A drone's pump box is carried on a lower crossbar through soft grommets. Two hangers tie its top to an upper crossbar so that it can't tip. Datum: the upper bar's axis, with distances measured rearward and downward.

- The bar is 20 mm round and is slid in from the side.
- The box is in two halves. The top of the rear one lies behind and below the bar and slopes down 1.5° to the rear. It has 4.5 mm holes 33.9 mm back and 20.1 mm down, and 67.9 mm back and 21.0 mm down. Screws come from inside the box, square to its top.
- A bead along the box's seam, 17.9 to 23.9 mm back, stands 2 mm above the top and must not be pressed. Ahead of it the front half runs on under the bar, 20 mm below the axis.
- The battery begins 24 mm ahead of the bar's axis.
- Load: the box with its pump weighs 5.6 kg, shared by two hangers, with landing jolts.
- The hanger must be free to shift along the bar until the box is aligned.
- 600 a year.

All the interfaces lie in one upright plane, so a profile cut from plate can be clamp and foot in one. If the lower bar carried nothing, each hanger would hold 27 N. The thickness is therefore set by the screws. The two M4 threads go into the plate's edge, and 8 mm leaves 2 mm on each side of them.

I cut it by laser from 6061-T6 and drill and tap it in a jig. The bore is 20.2 mm, with a ring 15 mm in radius round it, which stays 9 mm from the battery. A 1.5 mm slit runs up between two ears, and one M4 screw closes it once the box is aligned.

The foot is cut to the box's 1.5° slope, so it beds flat. It starts 2 mm behind the bead, and the plate steps up ahead of it to pass over. The web tapers from the ring to 14 mm at the rear end.

The part in CadQuery (millimetres):

```python
"""Box hanger. A slit clamp on the upper crossbar, with a foot on the box."""

import math
import cadquery as cq

THREAD = 4
PITCH = 0.7
TAP_DRILL = 3.3
CLEAR = 4.5
GEAR_Z, GEAR_LEAN, LEG_RAKE = 19, 10, 19
GEAR_TOE = 406
TEE_AT = 396
BAR_D = 20
BOX_SEAM = 298
BOX_Z = 273
BOX_H = 190
BOX_DRAFT = 1.5
BOX_BEAD_H = 3
HANGER_T = 8
HANGER_R = 15
HANGER_SLIT = 1.5
HANGER_EAR = 8
HANGER_PINCH = 20
HANGER_SCREWS = (311, 345)


def polar(radius, degrees):
    return radius * math.cos(math.radians(degrees)), radius * math.sin(math.radians(degrees))


def tan(degrees):
    return math.tan(math.radians(degrees))


# the upper crossbar's axis, on the rear leg
RUN, RISE = polar(TEE_AT, 90 + LEG_RAKE)
HIGH_BAR_Y = GEAR_TOE + RUN
HIGH_BAR_Z = GEAR_Z + polar(RISE, GEAR_LEAN)[0]


def box_top(y):
    return BOX_Z + BOX_H / 2 - (y - BOX_SEAM) * tan(BOX_DRAFT)


def on_hanger(y):
    """Where the top of the box lies at y, in the hanger's flat: x runs back from the crossbar's axis, y up."""
    return y - HIGH_BAR_Y, box_top(y) - HIGH_BAR_Z


def tapped(at, length):
    """A tapped hole square to the top of the box, with the drill's point; threads are plain, at the major diameter."""
    r, deep = TAP_DRILL / 2, round(length + 3 * PITCH, 1)
    across, down = polar(1, -BOX_DRAFT)
    return (
        cq.Workplane(cq.Plane(origin=(*at, HANGER_T / 2), xDir=(across, down, 0), normal=(0, 0, 1)))
        .polyline([(0, 0), (THREAD / 2, 0), (THREAD / 2, length), (r, length), (r, deep), (0, deep + r / tan(59))])
        .close()
        .revolve(360, (0, 0), (0, 1))
    )


toe, heel = on_hanger(BOX_SEAM + BOX_BEAD_H + 2), on_hanger(HANGER_SCREWS[1] + 8)

# foot
foot = (
    cq.Workplane("XY")
    .polyline([(0, -HANGER_R), (toe[0], -HANGER_R), toe, heel, (heel[0], heel[1] + 14), (0, HANGER_R - 3)])
    .close()
    .extrude(HANGER_T)
)
for x, y, radius in ((toe[0], -HANGER_R, 2), (*toe, 1), (*heel, 1), (heel[0], heel[1] + 14, 5)):
    foot = foot.edges(cq.selectors.NearestToPointSelector((x, y, HANGER_T / 2))).fillet(radius)

# ears
ears = (
    cq.Workplane("XY")
    .box(2 * HANGER_EAR, HANGER_PINCH + 6, HANGER_T, centered=(True, False, False))
    .edges("|Z")
    .fillet(2)
)

# clamp, with its bore and slit
hanger = (
    cq.Workplane("XY")
    .circle(HANGER_R)
    .extrude(HANGER_T)
    .union(foot)
    .union(ears)
    .cut(cq.Workplane("XY").circle(BAR_D / 2 + 0.1).extrude(HANGER_T))
    .cut(cq.Workplane("XY").box(HANGER_SLIT, 2 * HANGER_PINCH, HANGER_T, centered=(True, False, False)))
)

# screws into the foot
for y in HANGER_SCREWS:
    hanger = hanger.cut(tapped(on_hanger(y), 9))

# pinch screw: clearance in one ear, thread in the other
pinch = cq.Workplane("YZ", origin=(0, HANGER_PINCH, HANGER_T / 2))
hanger = hanger.cut(pinch.circle(CLEAR / 2).extrude(HANGER_EAR))
hanger = hanger.cut(pinch.circle(THREAD / 2).extrude(-HANGER_EAR))

result = hanger
```
